Design the plate that carries the controls of a battery-driven welding carriage. It closes a 52 x 77 mm window in the front of the control box. That face is 80 mm wide with 6 mm corner radii, and has M3 threads at (±29, ±41.5) from the window's middle, which is the datum for everything here.

It carries, from top to bottom:
- a three-digit display, 30 x 13 mm, at height 25, behind a clear lens of 35 x 18 x 1.5 mm with 3 mm corner radii;
- a potentiometer with M7 bush at -1.5, whose 1.6 mm locating tab sits 5.2 mm above its axis;
- a toggle switch with M12 bush at -27.5, whose 2.3 mm peg sits 9.5 mm to the right.

The circuit board hangs behind it on four M3 standoffs at x ±21, heights 33 and -14. A printed film will cover the front. Expect dust and gloved hands. 300 a year.

Everything on this plate is a hole in a flat sheet, so I laser-cut it from 2 mm 5052 aluminium and drill only the four standoff holes, which need a true 4.2 mm for self-clinching standoffs.

The outline is 68 x 93 mm. That is the flat width between the box's corner radii, and it overlaps the window by 8 mm all round, enough for the M3 screws and a broad edge against dust.

The lens gets an opening of its own shape with 0.5 mm of play. It lies inside the sheet's thickness, and the film over the front holds it and hides the gap.

The upper two standoffs come too near this opening: 3.5 mm from their centres to its edge, where an M3 self-clinching standoff asks for about 6 mm. Pressed in freely, they would bulge the edge towards the lens and hold poorly. Board and lens leave no room to move them, so I have them pressed in with a close-fitting steel block in the opening. It is 35.4 x 18.4 mm with 3 mm corner radii, and no thicker than the sheet, so that the punch clears it. It backs the edge, which makes the metal flow into the standoffs' grooves instead, and leaves the lens at least 0.4 mm of its play.

Knob and toggle are worked with gloves, and their nuts alone could let them creep round. The potentiometer's hole therefore runs into a 2 mm wide notch for its tab, and a 2.7 mm hole takes the toggle's peg. The bush holes are 0.3 mm over size.

CAD program (CadQuery, mm):

```python
"""Panel plate."""

import cadquery as cq

BOTH = (-1, 1)
CLEARANCE = {3: 3.4, 4: 4.5, 5: 5.5, 6: 6.6, 8: 9}  # ISO 273 medium

PANEL_W = 68
PANEL_H = 93
PANEL_T = 2
PANEL_R = 5
PANEL_SCREWS = [(a * 29, b * 41.5) for a in BOTH for b in BOTH]
DISPLAY_AT, KNOB_AT, TOGGLE_AT = 25, -1.5, -27.5  # above the panel's middle
LENS_W = 35
LENS_H = 18
LENS_R = 3
LENS_PLAY = 0.5
POT_BUSH, TOGGLE_BUSH = 7, 12
POT_TAB_AT = 5.2
POT_TAB = 1.6
TOGGLE_PEG_AT = 9.5
TOGGLE_PEG = 2.3
PEG_PLAY = 0.4
BOARD_AT = 9.5
BOARD_SCREWS = [(a * 21, b * 23.5) for a in BOTH for b in BOTH]
STANDOFF_D = 4.2
PANEL_HOLES = [(x, BOARD_AT + y) for x, y in BOARD_SCREWS]  # a block backs the lens's opening while the upper standoffs are pressed in

lens_opening = (
    cq.Workplane("XY")
    .center(0, DISPLAY_AT)
    .rect(LENS_W + LENS_PLAY, LENS_H + LENS_PLAY)
    .extrude(PANEL_T)
    .edges("|Z")
    .fillet(LENS_R)
)

tab_h = POT_TAB_AT + (POT_TAB + PEG_PLAY) / 2
tab_slot = (
    cq.Workplane("XY")
    .center(0, KNOB_AT + tab_h / 2)
    .rect(POT_TAB + PEG_PLAY, tab_h)
    .extrude(PANEL_T)
)

result = (
    cq.Workplane("XY")
    .rect(PANEL_W, PANEL_H)
    .extrude(PANEL_T)
    .edges("|Z")
    .fillet(PANEL_R)
    .cut(lens_opening)
    .faces(">Z")
    .workplane(origin=(0, 0, 0))
    .pushPoints(PANEL_SCREWS)
    .hole(CLEARANCE[3])
    .pushPoints([(0, KNOB_AT)])
    .hole(POT_BUSH + 0.3)
    .pushPoints([(0, TOGGLE_AT)])
    .hole(TOGGLE_BUSH + 0.3)
    .pushPoints([(TOGGLE_PEG_AT, TOGGLE_AT)])
    .hole(TOGGLE_PEG + PEG_PLAY)
    .pushPoints(PANEL_HOLES)
    .hole(STANDOFF_D)
    .cut(tab_slot)
)
```
